This is the part of a window cleaner's ladder that rests on the building. It must sit steadily on a square outside corner and on a flat window mullion, without marking either.

It mounts on the back of an aluminium plate 165 x 50 mm; take the plate's back face and centre as datum. The plate has 4.5 mm holes 32 mm either side of centre. Behind them, 4 mm below the datum face, is a steel strip 3 mm thick with M4 threads. Four rivet heads, 8.4 mm across and 1.7 mm high, stand on the plate at (±65.9, -12.5) and (±60.8, +12.5).

The ladder leans 20° from upright, its top towards the wall, so the part's upper edge meets the wall first. The wall pushes with up to 650 N. No metal may reach the wall, even when the part is pressed hard. It lives in sun and rain, and has to be renewable with a hex key. Yearly need: 6,000.

Sun, rain and a clean wall point to a pale EPDM rubber, compression-moulded with the parting line at its flat back.

The block is 164 x 49 mm and 25 mm thick. A square V across its middle takes a building's corner; after the 4 mm radius at its root it is 13 mm deep and leaves nearly 12 mm of rubber. At the ladder's 20° lean the block bears at its upper edge. A building's corner lies in the V's upper end, about 10 mm from the plate's edge before the rubber gives. With 650 N on so short a length of the V, most of that may be squeezed away, and it isn't yet shown that the plate stays off the corner. Before the mould is made, a block cut from the chosen rubber must be screwed to its plate and pressed at 20° against a square steel corner, with at least 650 N. If the plate's edge touches or nearly does, the V must be made shallower. A mullion wider than the V's 33 mm mouth meets the face on both sides of the V.

Rubber creeps under a screw head, so each M4 x 18 screw clamps a 10 mm metal spacer instead. A 16 mm washer squeezes the 11.5 mm rubber floor to the spacer's length, which holds the block. The screw heads end almost 10 mm below the face, in wells 17.4 mm across at the floor. The spacer holes are 7.7 mm, so the rubber grips the 8 mm spacers.

Two pockets, 22 x 36 mm and 10 mm deep, clear the rivet heads and core the ends. Walls have 1° of draft.

CAD program (CadQuery, mm):

```python
"""Contact block."""

from math import cos, radians, sin, tan
import cadquery as cq

FOOT_SPAN = 420  # between the middles of the stiles
TAPER = 1.5  # degrees by which each of the ladder's stiles leans inward
BEND = 10
LOWER_LEG = 1680
TIP_SLOPE = TAPER + BEND
HEAD_Z = 2184
HEAD_RIVET_PITCH = 25
BLOCK_W, BLOCK_H, BLOCK_T, BLOCK_R, BLOCK_EDGE, BLOCK_DRAFT = 164, 49, 25, 4, 2, 1
NOTCH_DEPTH = 15  # square V for a building's corner
SCREW_SPAN, SCREW_WELL, SCREW_FLOOR = 64, 17, 11.5  # the floor is squeezed to the spacer's length
SPACER_SEAT = 7.7  # the rubber grips each spacer
POCKET_W, POCKET_H, POCKET_DEPTH = 22, 36, 10  # over the rivet heads
BEND_X = FOOT_SPAN / 2 - LOWER_LEG * sin(radians(TAPER))
BEND_Z = LOWER_LEG * cos(radians(TAPER))
HEAD_RIVETS = [(BEND_X - (HEAD_Z + z - BEND_Z) * tan(radians(TIP_SLOPE)), z) for z in (-HEAD_RIVET_PITCH / 2, HEAD_RIVET_PITCH / 2)]
SCREW_HOLES = [(side * SCREW_SPAN / 2, 0) for side in (-1, 1)]
POCKETS = [(side * sum(x for x, z in HEAD_RIVETS) / 2, 0) for side in (-1, 1)]

outline = cq.Sketch().rect(BLOCK_W, BLOCK_H).vertices().fillet(BLOCK_R).reset()
pocket = cq.Sketch().rect(POCKET_W, POCKET_H).vertices().fillet(BLOCK_R).reset()

notch = (
    cq.Workplane("XZ")
    .center(0, BLOCK_T)
    .polygon(4, 2 * NOTCH_DEPTH)
    .extrude(BLOCK_H, both=True)
)
wells = (
    cq.Workplane("XY", origin=(0, 0, SCREW_FLOOR))
    .pushPoints(SCREW_HOLES)
    .circle(SCREW_WELL / 2 + SCREW_FLOOR * tan(radians(BLOCK_DRAFT)))
    .extrude(BLOCK_T - SCREW_FLOOR, taper=-BLOCK_DRAFT)
)

block = (
    cq.Workplane("XY")
    .placeSketch(outline)
    .extrude(BLOCK_T, taper=BLOCK_DRAFT)
    .cut(notch)
    .edges("|Y")
    .edges(cq.selectors.BoxSelector((-2 * NOTCH_DEPTH, -BLOCK_H, -BLOCK_T), (2 * NOTCH_DEPTH, BLOCK_H, 2 * BLOCK_T)))
    .fillet(BLOCK_R)  # the notch's root and lips
    .edges(">Z and |X")
    .fillet(BLOCK_EDGE)  # runs on all round the face
    .cut(wells)
    .pushPoints(SCREW_HOLES)
    .circle(SPACER_SEAT / 2)
    .cutThruAll()
    .pushPoints(POCKETS)
    .placeSketch(pocket)
    .cutBlind(POCKET_DEPTH, taper=BLOCK_DRAFT)
)

result = block
```
